- When a fuse in a 12 kV switch blows, its striker tips a plastic lever that opens the switch. This bracket carries the lever's pivot under the copper bar that holds the fuse clip.
- Datum: the clip's M8 bolt, at the bar's underside. The bolt's nut and lock washer can clamp the bracket too.
- Pivot: a 5.8 mm plastic pin across the bar, 28 mm along it from the bolt and 19 mm below the underside.
- The lever's hub is 43.4 mm wide. Its 9 mm stem rises through a slot in the bar, 16 mm wide and 18 to 52 mm from the bolt, and must swing freely.
- The bar is 40 mm wide. It turns down into a riser 81 mm from the bolt.
- Load on the pin: about 75 N, from an estimated 36 N at the striker.
- The bracket is live, in dry air.
- One per pole, three poles: 6,000 a year.

The lever needs a bearing on each side and an open path for its stem. A U of 2 mm DC01 gives both. At 6,000 a year it pays to blank it in a die and then fold it.

- **Width:** 48 mm outside leaves 44 between the legs, so the 43.4 mm hub has 0.6 mm of play.
- **Web:** a 9 mm hole takes the clip's own bolt, so no extra fastener is needed. The web lies on the nut's side of the bar, which keeps steel out of the current's way from clip to copper.
- **Notch:** 18 mm wide and open at one end, it starts 16 mm from the bolt. It is wider than the bar's slot and begins before it, so the stem can't catch on the steel.
- **Legs:** they hang 28 mm down, which leaves 6 mm of metal below the pin. The 6 mm holes are reamed in line after folding, or the pin would bind.
- **Load:** 75 N shared by two legs is 38 / (6 x 2) = 3 MPa at each hole.

The model, in OpenSCAD:

```openscad
// Lever bracket.

$fn = 96;

CROSS_TOP = 90;
CLEAR_8 = 9;  // clearance hole
POST_H = 140;
POST_TOP = CROSS_TOP + POST_H;
BAR_T = 5;
BAR_RISE = 55;
BAR_TOP = POST_TOP + BAR_T;
DECK = BAR_TOP + BAR_RISE;  // the face of terminals and clip seats
CLIP_X = -141;
LEVER = [-113, 266];
LEVER_BRACKET_W = 48;
LEVER_BRACKET_T = 2;
LEVER_PIN_D = 6;

t = LEVER_BRACKET_T;
pin = LEVER - [CLIP_X, DECK - BAR_T];
low = -28;
back = -14;
length = 53;
bend_r = t;  // inside the bends
corner_r = 3;
eps = 0.01;

// An upright outline from bottom to top, with its upper corners rounded.
module arch(w, bottom, top, r) {
    hull() {
        for (side = [-1, 1])
            translate([side * (w / 2 - r), top - r]) circle(r);
        translate([-w / 2, bottom]) square([w, 1]);
    }
}

// The bent sheet, seen along x.
module channel() {
    difference() {
        arch(LEVER_BRACKET_W, low - eps, 0, bend_r + t);
        arch(LEVER_BRACKET_W - 2 * t, low - 2 * eps, -t, bend_r);
    }
}

// The legs' outline, seen along y, with its lower corners rounded.
module side() {
    hull() {
        for (x = [back + corner_r, back + length - corner_r])
            translate([x, low + corner_r]) circle(corner_r);
        translate([back, -1]) square([length, 1 + eps]);
    }
}

module slot() {
    hull() {
        for (y = [-9 + t, 9 - t])
            translate([16 + t, y]) circle(t);
        translate([44, -9]) square([1, 18]);
    }
}

// Its origin lies on the clip's bolt, at the underside of the copper bar.
module lever_bracket() {
    difference() {
        intersection() {
            translate([back - eps, 0, 0])
                rotate([90, 0, 90])
                    linear_extrude(length + 2 * eps) channel();
            rotate([90, 0, 0])
                linear_extrude(LEVER_BRACKET_W + 2, center = true) side();
        }
        // the lever's stem passes here
        translate([0, 0, -t - eps])
            linear_extrude(t + 2 * eps) slot();
        translate([0, 0, -t - eps])
            cylinder(d = CLEAR_8, h = t + 2 * eps);
        translate([pin[0], 0, pin[1]])
            rotate([90, 0, 0])
                cylinder(d = LEVER_PIN_D, h = LEVER_BRACKET_W + 2, center = true);
    }
}

lever_bracket();
```
